We need the rear wall of a steel safe. It closes the end of a rectangular steel shell, 390 wide and 520 high outside, with 6 mm walls and corners of 14 mm outside radius. Nothing may stand out past the shell's sides, and no joint may be left that can be undone or pried from behind.

The installer fixes the safe to a masonry wall with two M12 hex-head anchor bolts, set from inside. The inner lining has access holes for them, centred 117 mm each side of the middle and 182 mm above mid-height. Someone pulling at the top of the safe can load each anchor with 1.2 kN.

Dry indoor rooms; 2,000 a year. The whole safe is close to its weight limit.

The wall must close the shell for good and carry two anchors without adding needless weight. I use 6 mm S235, like the shell: 8 mm would add about 3 kg. It is a flat laser-cut blank, welded on and powder coated with the body.

The plate is 384 x 514, so its edge lies on the middle of the shell's 6 mm wall. That leaves a 3 mm step all round which the weld fills, and nothing passes the shell's sides. The corner radius of 11 follows the same middle line round the bends.

The two anchor holes are 14 mm for M12, at ±117 and 182 up, in line with the lining's holes. Under a 24 mm washer, 1.2 kN shears 6 mm plate at 1200 / (π x 24 x 6) = 2.7 MPa. The holes sit near the upper corners, where the shell's walls stiffen the plate.

CAD program (FreeCAD, mm):

```python
"""Back."""

import FreeCAD as App
import Part
from FreeCAD import Vector

WIDTH = 390
HEIGHT = 520
WALL, WALL_R = 6, 8
ANCHOR_D = 14  # for the M12 hex-head anchor bolts that the installer sets, 10 high with their washers
WALL_ANCHORS = [(s * 117, 182) for s in (-1, 1)]
w = WIDTH - WALL
h = HEIGHT - WALL
t = WALL
r = WALL_R + WALL / 2

flat = Part.makeBox(w, h, t, Vector(-w / 2, -h / 2, 0))
upright = [e for e in flat.Edges if abs(e.BoundBox.ZLength - t) < 0.01]
flat = flat.makeFillet(r, upright)
holes = [Part.makeCylinder(ANCHOR_D / 2, t + 2, Vector(x, y, -1)) for x, y in WALL_ANCHORS]
flat = flat.cut(holes)

result = flat
Part.show(result)
```
